Please design the central hull of a tracked robot, 100 a year. It houses battery and electrics and carries the suspension, outdoors in splashes. Datum: x rearwards from the sprocket axis, y from the centre plane, z up from the ground.

- Pins, 40 long, span from the hull to side plates at y ±190. Their 11 mm spigots have flats 9 apart. (x, z): (-63, -184, -305 and -426, 66), (-320, 184), (-80, 184).
- A 76 mm gearmotor enters each side at (0, 102).
- Spring rails bear on the sides at z 120 to 135. A spring and its stop twist one by up to 32 N m; braces run to rim and floor.
- A gasketed deck seals at z 204.5.
- Front: 22 mm notched switch at (y, z) (-100, 160), 12 mm grommet at (100, 160).
- Floor standoffs, 7.1 shank: (x, y) (-434 and -290, ±70), (-261 and -63, ±45).
- A bulkhead, made separately and welded in at x -53.5, shuts the electrics ahead of it off from the vented motor bay.
- A vented rear cover of 1.5 mm sheet has its outer bend at (x, z) (77.5, 141.5). Up from there it slopes forward at 31° from level, and down from there at 10° from upright. The walls follow it inside.
- Rear aerial, 44 x 22 x 10, M8 stud with flats 7 apart, at y 40. It looks out of a vent centred 26 down the cover from its bend, with its face 0.5 under the cover's outer face.
- Keep above z 30.

The pins fix the walls at y ±150. I fold floor, three walls and their flanges from one blank of 1.5 mm DC01: at 100 a year, laser and brake need no special tools, and only the two front corners are welded.

The floor is at z 55, well above the limit. A 16 mm flange turns outward round the top. It gives the gasket a flat seat and stiffens the rim where the braces push: 32 N m over the 148 mm between rim and floor is 216 N. At the two front corners the folds alone leave a notch 19 by 19, where the gasket would have no seat and splashes could get in. So a 19 mm square of the same sheet is welded in at each, flush with the flange's top and ground flat, and the corner's weld runs up to its underside.

The pins' holes are 11.25 mm with flats 9.25 apart, so a pin can't turn while its screw is tightened. The gearmotors' holes are 81 mm, 2.5 a side over their bodies. The rear stays open for the motors' air and access. A tab of the floor, bent up between two reliefs, carries the rear aerial, which saves a bracket. Powder coat protects the steel after welding.

The model, in build123d:

```python
"""Tub. Floor, three walls and their flanges from one blank; the bulkhead is the fourth wall. The two front corners are MIG welded from floor to rim, and seam sealer closes what stays open."""

import math
from build123d import *

SIDES = (-1, 1)  # left, right
THIN = 1.5
POST_D = 7.1
SPROCKET_AT = (0, 102)
ROAD_Z = 66
ROAD_PITCH = 121
ROAD_X = [-125 - k * ROAD_PITCH for k in range(4)]
PLATE_TOP = 204.5
PLATE_NOSE_X = -637
KNEE = (77.5, 141.5)
SLOPE = 31
END_LEAN = 10
COVER_GAP = 3.5
VENT_DOWN = (26, 69)
PANEL_HOLE, PANEL_NOTCH = 22.3, (24.1, 3.2)  # IEC 60947-5-1 hole for 22 mm operators, with its notch against turning
TUB_W, TUB_LOW, TUB_FRONT, TUB_FLANGE, TUB_FLANGE_END = 150, 55, -486, 16, -36
FLOOR_Z = TUB_LOW + THIN
MOTOR_HOLE = 81
LOOM_Z = 160
SWITCH_AT, AERIAL_AT = (-100, LOOM_Z), (100, LOOM_Z)  # (y, z) on the front wall, of the switch and of the grommet for an aerial's lead
GROMMET_HOLE = 12
AERIAL_CASE = (44, 22, 10)
AERIAL_HOLE = 8.2
REAR_AERIAL_Y, AERIAL_TAB, AERIAL_DEEP = 40, 36, AERIAL_CASE[2] + 0.5  # the second aerial looks out of a vent, from a tab of the floor
ARM_LONG = 62
PIN_SPIGOT_D = 11
PIN_FLATS = 9
PIN_PLAY = 0.25
PIVOTS = [(x + ARM_LONG, ROAD_Z) for x in ROAD_X]
PINS = [*PIVOTS, (-320, 184), (-80, 184)]
BATTERY_X = -362
STRAP_Y = 70
STRAP_SCREW = 72
SHELF_X = -162
SHELF_POSTS = (198, 90)


def polar(r, angle, about=(0, 0)):
    return about[0] + r * math.cos(math.radians(angle)), about[1] + r * math.sin(math.radians(angle))


def on_slope(up, deep=0):
    """(x, z) of a point up the rear slope from its knee, and deep under its face."""
    return polar(-deep, 90 - SLOPE, polar(up, 180 - SLOPE, KNEE))


def on_end(down, deep=0):
    return polar(-deep, -END_LEAN, polar(down, -90 - END_LEAN, KNEE))


def end_face(y, down):
    (x, z), (dx, dz), (nx, nz) = on_end(down), polar(1, -90 - END_LEAN), polar(1, -END_LEAN)
    return Location(Plane((x, y, z), (dx, 0, dz), (nx, 0, nz)))


def front_wall(at, x=TUB_FRONT):
    return Location(Plane((x, *at), (0, 1, 0), (-1, 0, 0)))


KNEE_SETBACK = math.tan(math.radians(90 + END_LEAN - SLOPE) / 2)  # of the corner, for each mm of depth
INNER_KNEE = on_slope(COVER_GAP * KNEE_SETBACK, COVER_GAP)
AERIALS = [front_wall(AERIAL_AT, PLATE_NOSE_X), end_face(REAR_AERIAL_Y, VENT_DOWN[0]) * Location((0, 0, -AERIAL_DEEP), (0, 0, 90))]
STRAP_SCREWS = [(BATTERY_X + i * STRAP_SCREW, j * STRAP_Y) for j in SIDES for i in SIDES]
POSTS = [(SHELF_X + i * SHELF_POSTS[0] / 2, j * SHELF_POSTS[1] / 2) for i in SIDES for j in SIDES]


def outline(points, rounds=()):
    """A polygon; rounds gives corners by their numbers, with their radii."""
    with BuildSketch() as shape:
        with BuildLine():
            Polyline(*points, close=True)
        make_face()
        for corner, radius in dict(rounds).items():
            fillet(shape.vertices().sort_by_distance((*points[corner], 0))[0], radius)
    return shape.sketch


def bent_section(line, t):
    """Section of a bent sheet. One face runs through the corners of line, and the metal lies to its left."""
    points = [Vector(*p) for p in line]
    ways = [(b - a).normalized() for a, b in zip(points, points[1:])]
    lefts = [Vector(-v.Y, v.X) for v in (ways[0], *ways, ways[-1])]
    other = [p + (a + b) * (t / (1 + a.dot(b))) for p, a, b in zip(points, lefts, lefts[1:])]
    rounds = {}
    for k, (a, b) in enumerate(zip(ways, ways[1:]), 1):
        rounds[k], rounds[2 * len(line) - 1 - k] = (2 * t, t) if a.cross(b).Z > 0 else (t, 2 * t)
    return outline([(p.X, p.Y) for p in (*points, *other[::-1])], rounds)


def operator_hole():
    """Its notch lies toward -x."""
    with BuildSketch() as hole:
        Circle(PANEL_HOLE / 2)
        Rectangle(PANEL_NOTCH[0] - PANEL_HOLE / 2, PANEL_NOTCH[1], align=(Align.MAX, Align.CENTER))
    return hole.sketch


def double_d(d, flats):
    """A circle with two flats, which lie along x."""
    with BuildSketch() as shape:
        Circle(d / 2)
        Rectangle(2 * d, flats, mode=Mode.INTERSECT)
    return shape.sketch


bend, rim = 2 * THIN, TUB_W + TUB_FLANGE
shoulder = PLATE_TOP - 10
floor_end = INNER_KNEE[0] - (INNER_KNEE[1] - TUB_LOW - 5) * math.tan(math.radians(END_LEAN))
slope_end = INNER_KNEE[0] - (shoulder - INNER_KNEE[1]) / math.tan(math.radians(SLOPE))
inside = TUB_W - THIN
tab_tip = on_end(VENT_DOWN[0] - AERIAL_CASE[1] / 2, AERIAL_DEEP)
tab_root = (tab_tip[0] - (tab_tip[1] - TUB_LOW) * math.tan(math.radians(END_LEAN)), TUB_LOW)
with BuildPart() as tub:
    with BuildSketch(Plane.YZ.offset(TUB_FRONT + bend)):
        add(bent_section([(-rim, PLATE_TOP - THIN), (-TUB_W, PLATE_TOP - THIN), (-TUB_W, TUB_LOW), (TUB_W, TUB_LOW), (TUB_W, PLATE_TOP - THIN), (rim, PLATE_TOP - THIN)], THIN))
    extrude(amount=KNEE[0] - TUB_FRONT)
    with BuildSketch(Plane.XZ):  # the walls follow the rear cover
        add(outline([(floor_end, 0), (floor_end, TUB_LOW + 5), INNER_KNEE, (slope_end, shoulder), (TUB_FLANGE_END, shoulder), (TUB_FLANGE_END, 220), (100, 220), (100, 0)], {2: 4, 4: 3}))
    extrude(amount=rim, both=True, mode=Mode.SUBTRACT)
    with BuildSketch(Plane.XZ):
        add(bent_section([(TUB_FRONT - TUB_FLANGE, PLATE_TOP - THIN), (TUB_FRONT, PLATE_TOP - THIN), (TUB_FRONT, TUB_LOW), (TUB_FRONT + 10, TUB_LOW)], THIN))
    extrude(amount=TUB_W - bend, both=True)
    middle, high = (TUB_LOW + PLATE_TOP) / 2, PLATE_TOP - TUB_LOW - 2 * bend
    with Locations((TUB_FRONT + THIN / 2, 0, middle)):  # the walls close the corners to 0.3
        Box(THIN, 2 * (inside - 0.3), high)
    with Locations(*[(TUB_FRONT + bend, side * (TUB_W - THIN / 2), middle) for side in SIDES]):
        Box(2 * THIN, THIN, high)
    square = TUB_FLANGE + bend
    with Locations(*[(TUB_FRONT + bend - square / 2, side * (rim - square / 2), PLATE_TOP - THIN / 2) for side in SIDES]):  # welded into the flange's front corners and ground flat, to seat the gasket
        Box(square, square, THIN)
    with BuildSketch(Plane.XZ):
        with Locations(*PINS):
            add(double_d(PIN_SPIGOT_D + PIN_PLAY, PIN_FLATS + PIN_PLAY))
        with Locations(SPROCKET_AT):
            Circle(MOTOR_HOLE / 2)
    extrude(amount=TUB_W, both=True, mode=Mode.SUBTRACT)
    with BuildSketch(Plane(front_wall(SWITCH_AT))):
        add(operator_hole())
    extrude(amount=2 * THIN, both=True, mode=Mode.SUBTRACT)
    with Locations(front_wall(AERIAL_AT)):
        Hole(GROMMET_HOLE / 2, 2 * THIN)
    with Locations((tab_root[0] - 2 * bend, REAR_AERIAL_Y, TUB_LOW)):  # the aerial's tab, between two reliefs
        Box(30, AERIAL_TAB + 2 * bend, 2 * bend, align=(Align.MIN, Align.CENTER, Align.CENTER), mode=Mode.SUBTRACT)
    with BuildSketch(Plane.XZ.offset(-REAR_AERIAL_Y)):
        add(bent_section([(tab_root[0] - 10, TUB_LOW), tab_root, tab_tip], THIN))
    extrude(amount=AERIAL_TAB / 2, both=True)
    with BuildSketch(Plane(AERIALS[1])):
        add(double_d(AERIAL_HOLE, AERIAL_HOLE - 1))
    extrude(amount=2 * THIN, both=True, mode=Mode.SUBTRACT)
    with Locations(*[(x, y, FLOOR_Z) for x, y in STRAP_SCREWS + POSTS]):
        Hole(POST_D / 2, 2 * THIN)

result = tub.part
```
